- Forms the top edge of a welded hydraulic oil tank, and takes its removable lid.
- Below: four upright walls of 4 mm steel sheet, 420 × 380 mm outside, to be welded on oil-tight.
- Above: a flat steel lid on a 2 mm rubber gasket. Both will copy this part's outline.
- An arm with a cloth must reach every corner of the tank, so the opening must be at least 320 × 280 mm.
- Room for the outline: 450 × 410 mm.
- No pressure; oil splashes against the underside.
- The lid comes off for cleaning, so its fastening is used again and again.
- 20 a year.

The rim has to stay flat through welding and hold threads that see repeated use. Both call for plate, so I use S235, 10 mm thick, laser-cut, drilled and tapped.

The outline is 436 × 396 mm. It stands 8 mm beyond the walls all round, which leaves a ledge for the outside weld. The opening is 360 × 320 mm with 15 mm corners, and the frame left between is 38 mm wide: enough for gasket and screws.

Twelve M8 threads go right through, with 10 mm of engagement, or 1.25 diameters. They are 129 or 130 mm apart on the long sides and 116 mm on the short ones, so the gasket is pressed evenly. They lie inside the walls, so the welds don't touch them, and they open into the air space above the oil.

CAD program (build123d, mm):

```python
"""Tank rim."""

import math
from build123d import *

TANK_W = 420
TANK_D = 380
TANK_SCREWS = [(x, s * (TANK_D / 2 - 16)) for s in (-1, 1) for x in (-194, -65, 65, 194)] + [(s * (TANK_W / 2 - 16), y) for s in (-1, 1) for y in (-58, 58)]
X, Y, Z = Vector(1, 0, 0), Vector(0, 1, 0), Vector(0, 0, 1)
UPWARD = (Align.CENTER, Align.CENTER, Align.MIN)
CUT = Mode.SUBTRACT


def facing(at, way, spin=0):
    """A place whose z points along way; its x lies along X (along Y, if way is X), turned by spin."""
    way = Vector(way).normalized()
    first = Y if abs(way.X) > 0.9 else X
    return Plane(at, x_dir=first - way * first.dot(way), z_dir=way).location * Rot(0, 0, spin)


def at_z(points, z):
    return [(x, y, z) for x, y in points]


def edges_through(points, closed=True):
    """Lines through the points (u, v); a third number rounds that corner, or chamfers it if negative."""
    flat, runs = [Vector(p[0], p[1]) for p in points], []
    for k, p in enumerate(points):
        here, size = flat[k], p[2] if len(p) > 2 else 0
        if not size:
            runs.append((here, None, here))
            continue
        back, ahead = (flat[k - 1] - here).normalized(), (flat[(k + 1) % len(flat)] - here).normalized()
        half = math.radians(back.get_angle(ahead)) / 2
        cut = size / math.tan(half) if size > 0 else -size
        a, b = here + back * cut, here + ahead * cut
        runs.append((a, Edge.make_three_point_arc(a, here + (back + ahead).normalized() * (size / math.sin(half) - size), b) if size > 0 else Edge.make_line(a, b), b))
    edges = []
    for k, (_, corner, end) in enumerate(runs):
        edges += [corner] if corner else []
        start = runs[(k + 1) % len(runs)][0]
        if (closed or k < len(runs) - 1) and (start - end).length > 1e-6:
            edges.append(Edge.make_line(end, start))
    return edges


def outline(points, plane=Plane.XY):
    return plane * Face(Wire(edges_through(points)))


def oblong(u0, u1, v0, v1, r=0):
    return [(u0, v0, r), (u1, v0, r), (u1, v1, r), (u0, v1, r)]


def slab(points, plane, thickness, mode=Mode.ADD):
    extrude(outline(points, plane), amount=thickness, dir=plane.z_dir, mode=mode)


def block(x0, x1, y0, y1, z0, z1, r=0, mode=Mode.ADD):
    slab(oblong(*sorted((x0, x1)), *sorted((y0, y1)), r), Plane.XY.offset(min(z0, z1)), abs(z1 - z0), mode)


def rounds(points, way, d, length, mode=Mode.ADD):
    with Locations(*[facing(p, way) for p in points]):
        Cylinder(d / 2, length, align=UPWARD, mode=mode)


def holes(points, way, d, depth):
    rounds(points, way, d, depth, CUT)


def tank_top(thickness, screw_hole, opening):
    block(-TANK_W / 2 - 8, TANK_W / 2 + 8, -TANK_D / 2 - 8, TANK_D / 2 + 8, 0, thickness, 10)
    holes(at_z(TANK_SCREWS, 0), Z, screw_hole, thickness)
    if opening:
        block(30 - TANK_W / 2, TANK_W / 2 - 30, 30 - TANK_D / 2, TANK_D / 2 - 30, 0, thickness, 15, CUT)


with BuildPart() as p:
    tank_top(10, 8, True)  # M8

result = p.part
```
